- Job: cover the wiring round a spray drone's battery bay, leaving the bay open for pack changes.
- Datum: centre plane x = 0, ground z = 0, tail toward +y; mm.
- Bay: x ±92, from y 131 to 259.
- Outer wall: (±166, 131), (±127, 181), (±142, 193), (±136, 200), (±137, 265), (±86, 316). Its top is at z = 413 + 0.18y as far as y 183, then level at 446. A gasket on it is 1.6 thick when squeezed.
- M3 threaded seats: (±140, 149, 455), (±74, 297, 464).
- The battery connector's nose, 18 × 38 (long side along y), stands at (116, 229) up to z 475. The clamp round it ends at z 463.4. The cover must lift off over the nose. A rubber loop, 24 × 44 outside and 1.6 thick, is pushed over the nose last and grips it; it carries the connector's cap.
- Cables reach z 475 near (50, 279).
- Arm pivots at (±176, 137), with brackets up to z 438, need shelter.
- Chemical mist, sun, hosing; 3,000 a year.

Since the bay must stay open, the cover is a U round it, sealed along both its inner and outer walls. It is moulded in PC-ABS, 2.2 mm thick, and painted.

The cables decide the height. The roof is flat at z 483 out to x ±100, then falls to the sides, and behind y 265 it slopes gently to the tail. Over the highest cable that leaves about 2 mm.

A sloping roof would meet the connector at an angle, so a level deck is sunk into it at z 466. Its underside clears the clamp by 0.4 mm, and the hole of 18.8 × 38.8 mm leaves 0.4 mm round the nose. The rubber loop lies on the deck and laps the hole's edge by 2.6 mm all round, which shields that gap from mist and hosing; without it water runs in on the wiring. The cover carries no pull from the plug and, once the loop is pulled off, lifts straight off.

Eaves run out over the arm pivots. Four screw wells stop on the threaded seats, which sets the gasket's squeeze.

The model, in CadQuery:

```python
"""Tail cover."""

import math
import cadquery as cq

SWEEP = 38
WING_X, WING_Y = 164, 165
COLLAR_X = -19
DRAFT = math.tan(math.radians(1))
COVER_WALL = 2.2
CLEAR = {3: 3.4}  # clearance holes for metric screws
RIM_Z, RIM_RISE = 413, 0.18
HIP_X, HIP_Y, TAIL_X, TAIL_Y = 137, 265, 86, 316
TAIL_LEVEL_Y = 183
WING_ROOT, WING_TIP, WING_WALL, WING_CORNER = -35, 34, COLLAR_X, 40
PACK, PACK_PLAY = (172, 116, 237), 2  # the user's cased 14-cell pack of 22 Ah, upright
BAY_FRONT = 141
BAY_X, BAY_Y, BAY_CHAMFER = 92, BAY_FRONT + PACK[1] + PACK_PLAY, 4
COVER_EDGE, COVER_BLEND = 131, 1.9
GASKET_T = 1.6
WELL_D = 7
TAIL_TOP, TAIL_FLAT_X, TAIL_SIDE_FALL, TAIL_REAR_FALL, TAIL_BLEND = 483, 100, 0.43, 0.26, 20
TAIL_SCREWS = [(140, 149, 455), (74, 297, 464)]
PLUG_X, PLUG_Y, PLUG_DECK_Z, PLUG_DECK = 116, 229, 466, (102, 64)  # the deck's inner edge and length
PLUG_NOSE = (18, 38)


def rim_z(y):
    return RIM_Z + RIM_RISE * y


def on_wing(along, across):
    """A point of the right rear wing, in plan."""
    c, s = math.cos(math.radians(SWEEP)), math.sin(math.radians(SWEEP))
    return (WING_X + along * c + across * s, WING_Y + along * s - across * c)


def both_sides(half):
    """Points of the right half, and their mirror images in the order that closes an outline."""
    return [*half, *[(-p[0], *p[1:]) for p in reversed(half)]]


def inset(outline, by):
    """An anticlockwise outline with each side moved inward."""
    moved = []
    for a, b, c in zip(outline[-1:] + outline[:-1], outline, outline[1:] + outline[:1]):
        u = (cq.Vector(*b) - cq.Vector(*a)).normalized()
        v = (cq.Vector(*c) - cq.Vector(*b)).normalized()
        k = by / (1 + u.dot(v))
        moved.append((b[0] - (u.y + v.y) * k, b[1] + (u.x + v.x) * k))
    return moved


def walled(outline, wall, lean, r=0):
    """An upright prism that has the outline, less wall, at the frame's rim, and narrows upward by lean."""
    wires = [
        cq.Wire.makePolygon([(x, y, rim_z(y) + h) for x, y in inset(outline, wall + lean * h)], close=True)
        for h in (-110, 130)
    ]
    prism = cq.Workplane(obj=cq.Solid.makeLoft(wires, True))
    if r:
        prism = prism.edges().filter(lambda e: abs(e.tangentAt().z) > 0.9).fillet(r)
    return prism


def peg(x, y, root, tip, d, draft=DRAFT):
    """An upright boss or core pin that is d across at its tip, which points down."""
    wide = d / 2 + draft * (root - tip)
    return cq.Workplane(obj=cq.Solid.makeCone(wide, d / 2, root - tip, cq.Vector(x, y, root), cq.Vector(0, 0, -1)))


def tapered(top, size, r, depth, draft):
    """A rounded rectangle, drawn downward from its top and narrowing by the draft."""
    return (
        cq.Workplane(cq.Plane(top, xDir=(1, 0, 0), normal=(0, 0, -1)))
        .placeSketch(cq.Sketch().rect(*size).vertices().fillet(r))
        .extrude(depth, taper=math.degrees(math.atan(draft)))
    )


def faceted(facets, wall, r):
    """The body that lies wall inside all the facets (point, outward normal), its outside edges rounded to r."""
    core = cq.Workplane("XY").box(1400, 1400, 1400)
    for at, normal in facets:
        core = core.cut(
            cq.Workplane(cq.Plane(at, normal=normal)).workplane(offset=-r).rect(4000, 4000).extrude(1500)
        )
    core = core.solids()
    return core.shell(r - wall).union(core)


def wing_wall_at(y):
    (x0, y0), (x1, y1) = (on_wing(WING_WALL, across) for across in (WING_ROOT, WING_CORNER))
    return (x0 + (x1 - x0) * (y - y0) / (y1 - y0), y)


def round_the_bay(half):
    """A U-shaped outline, from the right half of its outside."""
    return both_sides([(BAY_X - BAY_CHAMFER, BAY_Y), (BAY_X, BAY_Y - BAY_CHAMFER), (BAY_X, COVER_EDGE), *half])


TAIL_PLAN = [on_wing(0, WING_ROOT - 10), (HIP_X, HIP_Y), (TAIL_X, TAIL_Y)]
SEAL_PLAN = round_the_bay([wing_wall_at(COVER_EDGE), on_wing(WING_WALL, WING_ROOT), on_wing(0, WING_ROOT), *TAIL_PLAN])
COVER_PLAN = round_the_bay([(on_wing(0, WING_TIP)[0] - 4, COVER_EDGE), on_wing(0, WING_TIP), *TAIL_PLAN])


def below_rim(lift=0):
    """All that lies under the frame's rim, which runs level at the tail."""
    level = rim_z(TAIL_LEVEL_Y) + lift
    profile = [(0, 200), (500, 200), (500, level), (TAIL_LEVEL_Y, level), (0, rim_z(0) + lift)]
    return cq.Workplane("YZ").polyline(profile).close().extrude(300, both=True)


def brow(body):
    """The edges where a cover's top meets its skirt."""
    faces = [(face, face.normalAt().normalized().z) for face in body.faces().vals()]
    skirt = [edge for face, up in faces if abs(up) < 2 * DRAFT for edge in face.Edges()]
    return [edge for face, up in faces if up > 0.3 for edge in face.Edges() if any(edge.isSame(s) for s in skirt)]


def tail_body(wall, outline=COVER_PLAN):
    """The tail cover's outside with its facets and the plug's deck, or what lies wall inside that; open downward."""
    facets = [
        ((0, 0, TAIL_TOP), (0, 0, 1)),
        ((0, BAY_Y + 6, TAIL_TOP), (0, TAIL_REAR_FALL, 1)),
        ((TAIL_FLAT_X, 0, TAIL_TOP), (TAIL_SIDE_FALL, 0, 1)),
        ((-TAIL_FLAT_X, 0, TAIL_TOP), (-TAIL_SIDE_FALL, 0, 1)),
    ]
    body = walled(outline, wall, DRAFT, 2).intersect(faceted(facets, wall, TAIL_BLEND))
    if not wall:
        body = body.newObject(brow(body)).fillet(COVER_BLEND)
    more = wall + 4 * DRAFT * 30
    deck = tapered(
        (PLUG_DECK[0] + 50, PLUG_Y, PLUG_DECK_Z - wall + 30),
        (100 + 2 * more, PLUG_DECK[1] + 2 * more),
        3 + more,
        30,
        4 * DRAFT,
    )
    return body.cut(deck)


def cover_rooms():
    """The cover's sealed room, and the rooms under the eaves that reach over the fold joints."""
    above = (
        cq.Workplane(cq.Plane((0, 0, RIM_Z), xDir=(1, 0, 0), normal=(0, -RIM_RISE, 1)))
        .workplane(offset=-40)
        .rect(1400, 1400)
        .extrude(400)
    )
    return (
        tail_body(COVER_WALL)
        .intersect(above)
        .cut(walled(SEAL_PLAN, 0, -DRAFT))
        .union(tail_body(COVER_WALL, SEAL_PLAN))
    )


def make_tail_cover():
    screws = both_sides(TAIL_SCREWS)
    rooms = cover_rooms()
    for x, y, z in screws:
        rooms = rooms.cut(peg(x, y, z + 40, z, WELL_D + 2 * COVER_WALL - 0.8))
    cover = tail_body(0).cut(below_rim(GASKET_T)).cut(rooms)
    for x, y, z in screws:
        cover = cover.cut(peg(x, y, z + 40, z + COVER_WALL, WELL_D))
        cover = cover.cut(peg(x, y, z + COVER_WALL + 1, z - 1, CLEAR[3], 0.001))
    # the cover lifts off over the battery plug
    return cover.cut(
        tapered((PLUG_X, PLUG_Y, PLUG_DECK_Z), (PLUG_NOSE[0] + 0.8, PLUG_NOSE[1] + 0.8), 3.4, COVER_WALL, DRAFT)
    )


result = make_tail_cover()
```
